Needed: the body-side half of a toy robot's left forearm. It closes on the upper arm at one end and on the hand at the other, and both joints must turn stiffly.

Origin on the elbow axis, z toward the shoulder, x from the plane between the halves toward the body.
- Upper arm: a round tongue 18.6 mm across at its face, x = 6, and 18.77 mm at the parting, with a bore of 7.7 mm. Beyond that face the arm's cuff is cut away 17.2 mm across, round the elbow axis, to clear this half. A friction washer on the far side presses it toward this half. Bend: 5 to 67°.
- Hand: the forearm ends at z = −38. The hand's neck is 8 mm across and turns all round there. Its 9.8 mm flange starts at z = −34.85, and a washer 8 × 12 × 2 under it is to be squeezed to 1.65 mm.
- Outer half: posts with 4.6 mm tips at z = 0 and −29.4, reaching 1.4 mm past the parting.
- Screws: two, thread-forming, 2.3 × 8 mm, with heads 4.4 mm across.
- 850 mm drops.
- 200,000 a year.

Both joints are trapped when the halves close, so no separate pivot pins are needed. The half is an ABS shell with 1.5 mm walls that pulls straight off along x.

At the elbow, a boss of 7.2 mm at the parting, growing slightly inward, carries the tongue's 7.7 mm bore. The tongue's face bears on the rim of a round disc, 16.4 mm across and 11 mm high. The room round the tongue has a half width of 9.67 mm at the parting and 9.59 at the tongue's face. The tongue tapers alike, so 0.29 mm stays free beside it.

At the wrist the end wall decides the friction. From −38 to the hand's flange there are 3.15 mm; less 1.65 for the squeezed washer, that leaves a wall of 1.5. Half of an 8.2 mm hole in it takes the neck.

Two screws pass through sockets at the elbow and near the wrist. Their heads lie in wells on this side, which faces the body, so the outside of the arm stays clean. A band 4.4 mm wide is sunk 0.35 mm near the cuff.

The model, in build123d:

```python
"""Left inner forearm. Origin on the elbow axis, Z toward the shoulder. X points away from the body here, against the brief's x, so this half lies at negative X."""

import math
from bisect import bisect
from functools import cache
from itertools import accumulate
from build123d import *

SIDE = Plane.YZ
OUTER, INNER = 1, -1  # halves of a left limb
WALL = 1.5
DRAFT = 0.8
FAR = 45  # a height that is clear of every shell
PILOT_D, CLEAR_D = 1.95, 2.6
POST_D, WELL_D, WELL_BOSS_D = 4.8, 4.8, 7.2
SOCKET_DEEP, WELL_FLOOR, LEAD_IN = 1.4, 3.0, 0.4
DOWEL_D, DOWEL_L, DOWEL_STALK, DOWEL_BOSS = 1.8, 2, 3, 4  # rim pins that clock the halves and keep the seam flush
WASHER_SEAT = 1.65
FOREARM_L = 38
ELBOW_BARREL = 18.6
ELBOW_HALF = 6
ELBOW_DISC = (16.4, 11)
FOREARM_SCREWS = [(0, -29.4)]
FOREARM = [(-FOREARM_L, -10.4, 10.4, 9, 8.6, 2.6, 0), (-34.4, -11.4, 11.4, 9.8, 9.2, 2.6, 0), (-29, -12, 12, 10.2, 9.6, 2.7, 0), (-20, -12.4, 12.4, 10.3, 10, 2.8, 0.12),
           (-10.2, -12.1, 11.8, 10.2, 10.2, 3.2, 0.47)]
FOREARM_BAND, FOREARM_CAP, FOREARM_CAP_Z = (-33.6, -29.2), (15, 10.4, 3.4), -20
WRIST_D = 8
HAND_KINK = -2


def tan(degrees):
    return math.tan(math.radians(degrees))


def pin(at, spot, w0, w1, d, draft=0):
    """A round pin square to the plane, d across at height w0 and growing toward w1 by the draft."""
    base = Plane(at.from_local_coords((*spot, w0)), x_dir=at.x_dir, z_dir=at.z_dir * (w1 - w0))
    long = abs(w1 - w0)
    return Solid.make_cone(d / 2, d / 2 + long * tan(draft), long, base) if draft else Solid.make_cylinder(d / 2, long, base)


def outline(at, points, w, inset, r):
    """A closed outline at height w (or draped, if w is a function of the spot), moved in by inset: corners of radius r, or one spline if r is None."""
    p = [Vector(q) for q in points]
    p = p if sum(a.cross(b).Z for a, b in zip(p, p[1:] + p[:1])) > 0 else p[::-1]
    corners = []
    for a, b, c in zip(p[-1:] + p[:-1], p, p[1:] + p[:1]):
        come, go = (b - a).normalized(), (c - b).normalized()
        bend = math.atan2(come.cross(go).Z, come.dot(go))
        inward = Vector(0, 0, 1).cross(come + go).normalized()
        tip = b + inward * (inset / math.cos(bend / 2))
        tip += Vector(0, 0, w(tip) if callable(w) else w)
        if r is None or abs(bend) > 1e-6:
            hand = math.copysign(1, bend)
            most = 0.45 * min((b - a).length, (c - b).length) / max(math.tan(abs(bend) / 2), 1e-6)
            round_ = max(min(r, most) - hand * inset, 0.15) if r else 0
            leg = round_ * math.tan(abs(bend) / 2)
            corners.append([at.from_local_coords(q) for q in (tip - come * leg, tip + inward * hand * round_ * (1 / math.cos(bend / 2) - 1), tip + go * leg)])
    if r is None:
        return Wire([Edge.make_spline([c[1] for c in corners], periodic=True, parameters=list(range(len(corners) + 1)))])
    edges = []
    for c, d in zip(corners, corners[1:] + corners[:1]):
        edges += [Edge.make_three_point_arc(*c)] if r else []
        edges.append(Edge.make_line(c[2], d[0]))
    return Wire(edges)


def prism(at, points, w0, w1, draft=DRAFT, inset=0, r=0):
    """An outline raised from height w0 to w1, narrowing on the way by the draft."""
    foot = outline(at, points, w0, inset, r)
    if not draft:
        return Solid.extrude(Face(foot), at.z_dir * (w1 - w0))
    return Solid.make_loft([foot, outline(at, points, w1, inset + abs(w1 - w0) * tan(draft), r)], ruled=True)


def box(u0, u1, v0, v1):
    return [(u0, v0), (u1, v0), (u1, v1), (u0, v1)]


def beyond(at, side, w=0):
    """All that lies past the parting plane, seen from the half on that side."""
    return prism(at, box(-90, 90, -90, 300), w * side, -60 * side, 0)


def fullness(n):
    """How far a curve's handles reach for a section of fullness n: 2 is an ellipse, 5 nearly square."""
    return (8 * 2 ** (-1 / n) - 4) / 3


def section(place, u0, u1, h, n0, n1, lean, past):
    """Half a section from u0 over the crown h to u1. Its sides lean in for draft, and start past the parting."""
    half, k0, k1 = (u1 - u0) / 2, fullness(n0), fullness(n1)
    lean = min(lean, 0.12 * half / h)
    poles = [(u0 - lean * past, -past), (u0 + lean * k0 * h, k0 * h), (u0 + half * (1 - k0) + lean * h, h),
             (u1 - half * (1 - k1) - lean * h, h), (u1 - lean * k1 * h, k1 * h), (u1 + lean * past, -past)]
    poles = [place(u, w) for u, w in poles]
    return Wire([Edge.make_bspline(poles, [0, 0, 0, 0, 0.5, 0.5, 1, 1, 1, 1], 3), Edge.make_line(poles[-1], poles[0])])


def spaced(rows, count):
    """Rows at even steps, on curves that pass through the given ones and never overshoot them."""
    steps = [math.hypot(b[0] - a[0], max(abs(v - u) for u, v in zip(a[1:4], b[1:4]))) for a, b in zip(rows, rows[1:])]
    rates = [[(v - u) / h for u, v in zip(a, b)] for a, b, h in zip(rows, rows[1:], steps)]
    slopes = [rates[0], *([2 * p * q / (p + q) if p * q > 0 else 0 for p, q in zip(a, b)] for a, b in zip(rates, rates[1:])), rates[-1]]
    run, out = [0, *accumulate(steps)], []
    for i in range(count):
        s = run[-1] * i / (count - 1)
        k = min(bisect(run, s), len(steps)) - 1
        t, h = (s - run[k]) / steps[k], steps[k]
        out.append([(1 + 2 * t) * (1 - t) ** 2 * a + t * (1 - t) ** 2 * h * p + t * t * (3 - 2 * t) * b + t * t * (t - 1) * h * q
                    for a, b, p, q in zip(rows[k], rows[k + 1], slopes[k], slopes[k + 1])])
    return out


def moved_in(rows, inset):
    """The rows of the surface that lies inset inside; outside if it is negative."""
    fine, reach, way = spaced(rows, 400), abs(inset), math.copysign(1, inset)
    first, last = rows[0][0] + max(inset, 0), rows[-1][0] - max(inset, 0)
    out = []
    for row in [[first, *min(fine, key=lambda r: abs(r[0] - first))[1:]], *(r for r in fine[::8] if first + 0.1 < r[0] < last - 0.1), [last, *min(fine, key=lambda r: abs(r[0] - last))[1:]]]:
        near = [(r, math.sqrt(reach ** 2 - (r[0] - row[0]) ** 2)) for r in fine if abs(r[0] - row[0]) < reach] or [(row, reach)]
        sizes = [way * sign * min(way * sign * r[i] - d for r, d in near) for i, sign in ((1, -1), (2, 1), (3, 1))]
        out.append([row[0], *sizes[:2], max(sizes[2], 0.6), *row[4:]])
    return out


def body(at, rows, side, inset=0, fuller=(0, 0), across=False, slant=0, count=22, past=0.6):
    """Half a smooth solid through rows, on that side of the plane, up its second axis (across: along its first)."""
    rows = [(*r[:3], r[3 if side > 0 else 4], r[5], r[6] if len(r) > 6 else 0) for r in rows]
    rows = spaced(moved_in(rows, inset) if inset else rows, count)
    wires = []
    for k, (s, u0, u1, h, n, rise) in enumerate(rows):
        a, b = rows[max(k - 1, 0)], rows[min(k + 1, count - 1)]
        steep = min(math.hypot(1, max(abs(b[1] - a[1]), abs(b[2] - a[2])) / (b[0] - a[0])), 4)
        tilt = tan(DRAFT) * (1 - 2 * k / (count - 1))

        def place(u, w):
            v = s + tilt * w + rise * (u - u0)
            return at.from_local_coords((*((v, u) if across else (u, v)), side * w + slant * (HAND_KINK - s)))

        wires.append(section(place, u0, u1, h, n + fuller[0], n + fuller[1], tan(1.5) * steep, past + 0.2 * inset))
    return Solid.make_loft(wires)


def turned(points, origin, axis, radial):
    """A solid of revolution from a half outline of (radius, height)."""
    origin, axis, radial = Vector(origin), Vector(axis), Vector(radial)
    return Solid.revolve(Face(Wire.make_polygon([origin + radial * r + axis * h for r, h in points])), 360, Axis(origin, axis))


def barrel(at, side, spot, d, high, inset=0, edge=0.8):
    """A round boss on the parting plane with a broken edge, d across at its face."""
    r, h, edge = d / 2 - inset, high - inset, max(edge - 0.6 * inset, 0.1)
    foot = -0.45 - 0.2 * inset
    return turned([(0, foot), (r + (h - foot) * tan(DRAFT), foot), (r + edge * tan(DRAFT), h - edge), (r - edge, h), (0, h)], at.from_local_coords(spot), at.z_dir * side, at.y_dir)


def ceiling(room, at, side, spot):
    """Height of the inside of a shell over a spot."""
    ray = Axis(at.from_local_coords(spot), at.z_dir * side)
    return max(side * at.to_local_coords(point).Z for point, _ in room.find_intersection_points(ray))


def peg(at, side, spot, w0, w1, d, lead=LEAD_IN):
    """A round spigot from height w0 to its chamfered tip at w1."""
    back = w1 - math.copysign(lead, w1 - w0)
    return turned([(0, w0), (d / 2, w0), (d / 2, back), (d / 2 - lead, w1), (0, w1)], at.from_local_coords(spot), at.z_dir * side, at.y_dir)


def mouthed(at, side, spot, w0, w1, d, lead=LEAD_IN, past=0.1):
    """A hole from its chamfered mouth at height w0 to w1; past: how far it is cleared in front of the mouth."""
    way = math.copysign(1, w1 - w0)
    steps = [(0, w0 - way * past), (d / 2 + lead, w0 - way * past), (d / 2 + lead, w0), (d / 2, w0 + way * lead), (d / 2, w1), (0, w1)]
    return turned(steps, at.from_local_coords(spot), at.z_dir * side, at.y_dir)


def hollow(at, side, room, posts=(), wells=(), dowels=(), ribs=(), ways=(), bores=(), parting=None):
    """Makes a half shell of the solid in the open builder: its room, ribs and screw bosses, the ways through its rim, and bores through ribs too.
    The half with the posts has the rim pins, the half with the wells their holes."""
    stems = [pin(at, s, -side * 3, side * FAR, d, DRAFT) for spots, d in ((posts, POST_D - 0.06), (wells, WELL_BOSS_D - 0.08), (dowels, DOWEL_STALK if posts else DOWEL_BOSS)) for s in spots]
    void = room.fuse(*ways) if ways else room
    add(void.cut(*stems, *ribs) if stems or ribs else void, mode=Mode.SUBTRACT)
    add([parting or beyond(at, side), *bores], mode=Mode.SUBTRACT)
    if posts:
        add([*(peg(at, side, s, 1.2, -SOCKET_DEEP, POST_D - 0.2, 0.3) for s in posts), *(peg(at, side, s, 1, -DOWEL_L, DOWEL_D) for s in dowels)])
        add([pilot(at, side, s, -SOCKET_DEEP, min(ceiling(room, at, side, s) - 0.9, 15)) for s in posts], mode=Mode.SUBTRACT)
    if wells:
        add([*(well(at, side, s) for s in wells), *(mouthed(at, side, s, 0, DOWEL_L + 0.5, DOWEL_D + 0.1, 0.3, 1) for s in dowels)], mode=Mode.SUBTRACT)


def pilot(at, side, spot, mouth, floor):
    """The hole of a thread-forming screw, with a lead-in."""
    r = PILOT_D / 2
    return turned([(0, mouth - 0.1), (r + 0.35, mouth - 0.1), (r, mouth + 0.3), (r - (floor - mouth) * tan(0.6), floor), (0, floor)], at.from_local_coords(spot), at.z_dir * side, at.y_dir)


def well(at, side, spot, meet=0):
    """Socket for the post, clearance hole, and the well of the screw's head."""
    steps = [(0, -3), (POST_D / 2 + LEAD_IN, -3), (POST_D / 2 + LEAD_IN, 0), (POST_D / 2, LEAD_IN), (POST_D / 2, SOCKET_DEEP), (CLEAR_D / 2, SOCKET_DEEP), (CLEAR_D / 2, WELL_FLOOR), (WELL_D / 2, WELL_FLOOR),
             (WELL_D / 2 + FAR * tan(DRAFT), FAR), (0, FAR)]
    return turned(steps, at.from_local_coords((*spot, meet)), at.z_dir * side, at.y_dir)


def bore(a, b, d, up):
    """A cylinder from point to point, lying in a parting plane, with its seam on the side away from up."""
    a, b = Vector(a), Vector(b)
    return Solid.make_cylinder(d / 2, (b - a).length, Plane(a, x_dir=-Vector(up), z_dir=b - a))


def tube(at, side, spot, w0, w1, d, hole):
    """A round sleeve that thickens from w0 to w1."""
    lean = abs(w1 - w0) * tan(0.6)
    return turned([(hole / 2, w0), (d / 2, w0), (d / 2 + lean, w1), (hole / 2 - lean, w1)], at.from_local_coords(spot), at.z_dir * side, at.y_dir)


@cache
def forearm_loft(side, inset=0):
    return body(SIDE, FOREARM, side, inset, count=12)


@cache
def forearm_form(side, inset=0):
    throat = [prism(SIDE, box(-2.4, 5.6, -11, -2), -0.5 * side, (10.25 - inset) * side, r=1)] if inset else []
    return forearm_loft(side, inset).fuse(barrel(SIDE, side, (0, 0), *ELBOW_DISC, inset), *throat)


def forearm_ways(side):
    r = ELBOW_BARREL / 2 + 0.4
    return [prism(SIDE, box(-r, r, -r - 2.6, r + 4), -2 * side, ELBOW_HALF * side + 0.2 * (side == OUTER)), bore((0, 0, -FOREARM_L - 1), (0, 0, 3 - FOREARM_L), WRIST_D + 0.2, (side, 0, 0))]


def forearm(side):
    face, (long, wide, _) = ELBOW_DISC[1], FOREARM_CAP
    with BuildPart() as half:
        add(forearm_form(side))
        add(prism(SIDE, box(-20, 20, *FOREARM_BAND), -2 * side, 20 * side, -DRAFT).cut(forearm_loft(side, 0.35)), mode=Mode.SUBTRACT)
        if side == OUTER:
            add(tube(SIDE, side, (0, 0), face - 0.35, face + 1, 10.4, 7), mode=Mode.SUBTRACT)
            with BuildSketch(SIDE.offset(face - 0.5)):
                with Locations((0, FOREARM_CAP_Z)):
                    Ellipse(wide / 2, long / 2)
            extrude(amount=-1.8)  # the cap's seat
            ribs = [pin(SIDE, (0, 0), 3, FAR, WELL_BOSS_D + 0.2, DRAFT), tube(SIDE, side, (0, 0), ELBOW_HALF + WASHER_SEAT, FAR, 14.6, 10)]  # pivot and the washer's seat; the screw seats the halves on the post, not on the arm
            hollow(SIDE, side, forearm_form(side, WALL), posts=[(0, 0), *FOREARM_SCREWS], ribs=ribs, ways=forearm_ways(side))
            add(pin(SIDE, (0, FOREARM_CAP_Z), 5, FAR, 3.1), mode=Mode.SUBTRACT)
        else:
            hollow(SIDE, side, forearm_form(side, WALL), wells=[(0, 0), *FOREARM_SCREWS], ways=forearm_ways(side))
    return half.part


@cache
def make_left_inner_forearm():
    return forearm(INNER)


result = make_left_inner_forearm()
```
